Design the floor of a drive cabinet on a wall grinding robot. Below it a motor-driven table slides in and out; above it hang the wheel drives. It keeps dust and loose cables apart from the motion.

Datum: x from the robot's centreline, y forward, z from the ground.

- Underside at z 575; moving parts reach 566
- Side walls' inner faces at x -178.1 and 186; front wall's at y -151.9, bent to the left wall with a 1.9 inside radius
- Rear door: inner face at y -393.1, to be cleared by 3; its flanges reach forward to y -380 and inward to x -173.2 and 181.1; hinges on the left, their pins at x -167.6, y -387.5; it opens to 105 degrees
- A door stop, x 176 to 186, stands on the floor with its rear face at y -376.5
- Grommets for 56 mm holes at (-95, -280) and (92, -264)
- A hand's 200 N must not press it onto the table
- 120 a year

The floor is a flat plate welded to the walls around it, so a laser-cut DC01 blank does it all.

The hand's load sets the thickness. Taken as a strip 238 mm wide that rests on both side walls, 3.04 mm sheet bows 1.7 mm under 200 N. With 1.9 mm it would be about 7, which leaves only 2 of the 9 mm above the moving parts.

The rear edge has to close the bay without catching the door. Between the flanges, a tongue runs back to y -390.1, 3 mm from the door's skin. It spans x -153.1 to 174. With the door shut, that is 20 mm off the hinge-side flange and 7 off the other. The hinge-side flange swings towards the tongue as the door opens, and is 5.3 mm from it at 105 degrees. On its way, at 45 degrees, it passes 4.4 mm behind the plate's edge left of the tongue, which stops at y -372.5 for that. On the right the plate steps forward to y -376.5, flush with the door stop that stands on it.

The front left corner has a 3.8 mm radius, which clears the wall's inside bend. The two 56 mm holes take the grommets.

CAD program (build123d, mm):

```python
"""Centre floor. It parts the wheel drives' bay from the feed axis, and reaches the door between its flanges."""

import math
from build123d import *

T19 = 1.9
T3 = 3.04
X, Y, Z = Vector(1, 0, 0), Vector(0, 1, 0), Vector(0, 0, 1)
CUT = Mode.SUBTRACT
DECK_PORTS = ((255, 15), (-95, -280))  # cable ways in the plate under the table; only the second goes on up through this floor
DECK_PORT_D = 56
BODY_REAR = -395
CABINET_X = 186
DOOR_GAP = 3
CENTRE_X = -180
CENTRE_FRONT = -150
TABLE_GATE = 575
REBATE_W = 10
REBATE_DEPTH = 18.5
REBATE_END = 25
CENTRE_PORTS = (DECK_PORTS[1], (92, -264))  # for the wheels' cables and the feed servo's


def spot(axis, at, u, v):
    """The point (u, v) of the plane square to an axis: y, z for X; x, z for Y; x, y for Z."""
    return Vector(at, u, v) if axis == X else Vector(u, at, v) if axis == Y else Vector(u, v, at)


def outline(axis, at, corners):
    """A sketch that faces along the axis, through corners (u, v) or (u, v, radius)."""
    points = [spot(axis, at, *c[:2]) for c in corners]
    ends, edges = [], []
    for k, (p, corner) in enumerate(zip(points, corners)):
        radius = corner[2] if len(corner) > 2 else 0
        back, ahead = (points[k - 1] - p).normalized(), (points[(k + 1) % len(points)] - p).normalized()
        half = math.acos(max(-1, min(1, back.dot(ahead)))) / 2
        run = radius / math.tan(half) if radius else 0
        crown = p + (back + ahead).normalized() * (radius / math.sin(half) - radius) if radius else None
        ends.append((p + back * run, crown, p + ahead * run))
    for k, (start, crown, end) in enumerate(ends):
        if (start - ends[k - 1][2]).length > 1e-6:
            edges.append(Edge.make_line(ends[k - 1][2], start))
        if crown is not None:
            edges.append(Edge.make_three_point_arc(start, crown, end))
    face = Face(Wire(edges))
    return face if face.normal_at().dot(axis) > 0 else -face


def rounds(axis, start, end, d, centres=((0, 0),), mode=Mode.ADD):
    """Round bosses or holes along an axis."""
    with Locations(*(Plane(spot(axis, (start + end) / 2, *c), z_dir=axis) for c in centres)):
        Cylinder(d / 2, abs(end - start), mode=mode)


left, front, hinge, lock, lip = CENTRE_X + T19, CENTRE_FRONT - T19, BODY_REAR + REBATE_DEPTH + 4, BODY_REAR + REBATE_DEPTH, BODY_REAR + T19 + DOOR_GAP
with BuildPart() as floor:
    extrude(outline(Z, TABLE_GATE, [(left, hinge), (left + REBATE_END, hinge), (left + REBATE_END, lip, 2), (CABINET_X - REBATE_W - 2, lip, 2), (CABINET_X - REBATE_W - 2, lock), (CABINET_X, lock), (CABINET_X, front), (left, front, 2 * T19)]), T3)
    rounds(Z, TABLE_GATE, TABLE_GATE + T3, DECK_PORT_D, CENTRE_PORTS, CUT)

result = floor.part
```
